- Stops a hand-swung outrigger at its two positions, straight ahead and 27° outward, so that a locking pin can drop in.
- Datum: the upright swivel axis, with the leg straight ahead.
- A frame wall stands 90 mm behind the axis, and the stop is fixed there.
- The leg's fork has two upright cheeks, 20 mm thick, inner faces 55.5 mm either side of the leg's centreline. Their rear edges lie 30 mm behind the axis.
- A boss of 80 mm diameter turns on the axis.
- The locking pin, 30 mm in diameter with its tip tapered by 2 mm a side, drops through 30.5 mm holes in the frame and the fork, 90 mm from the axis.
- Push by hand: 300 N at 640 mm, or about 3 kN where a cheek strikes. The locking pin takes the working loads.
- Left and right outriggers, 120 stops a year, in mud and grit.

The cheeks' rear edges already swing past the wall, so one flat plate can catch both and the fork needs no extra piece. I cut it from 20 mm S355 by laser and weld its straight back to the wall.

One face lies 31 mm behind the axis and meets the inner cheek when the leg points ahead. The other is turned 27° and meets the outer cheek when the leg is out. Each face is 28 mm wide, so it covers the 20 mm cheek with a margin on both sides.

With the holes in line, each face stands 1 mm clear of its cheek. Faces that touched there would leave nothing for welding: one that sat 0.5 mm proud would stop the fork's hole 0.8 mm short, and the pin has only 0.5 mm of play. One that sat true would take working load before the pin does. The plate is welded to within 0.5 mm, so 0.5 to 1.5 mm stays free. A pinned cheek can move only 0.4 mm (0.5 x 75.5 / 90), so the pin takes the load. Before it is pinned, the fork's hole can run up to 1.8 mm too far (1.5 x 90 / 75.5), and the pin's tapered tip draws the fork back into line.

Between them the plate is cut back to at least 48 mm from the axis, 8 mm clear of the boss. Turned over, the same plate fits the other side of the rig.

The part in CadQuery (millimetres):

```python
"""Splay stop."""

import math
import cadquery as cq

PLAY = 0.5  # end float at each side of a pivot
THRUST = 5  # thickness of a bush's flange
FRONT_WALL = -1500
SWIVEL_X = -1590
SPLAY = 27
LEG_HALF = 50
FORK_HALF = LEG_HALF + THRUST + PLAY
FORK_T = 20
FORK_HEEL = 30
STOP_GAP = 1  # from a pinned cheek to its face, so that the locking pin takes the load


def make_splay_stop():
    """The heel of the inner cheek meets it when the leg is folded in, that of the outer cheek when it is splayed."""
    wall, face, heel = FRONT_WALL - SWIVEL_X, FORK_HEEL + STOP_GAP, (FORK_HALF - 5, FORK_HALF + FORK_T + 3)
    c, s = math.cos(math.radians(SPLAY)), math.sin(math.radians(SPLAY))
    splayed = [(face * c + y * s, y * c - face * s) for y in heel]
    return (
        cq.Workplane("XY")
        .polyline([(wall, -heel[1]), (face, -heel[1]), (face, -heel[0]), (48, -25), *splayed, (wall, splayed[1][1])])
        .close()
        .extrude(FORK_T)
    )


result = make_splay_stop()
```
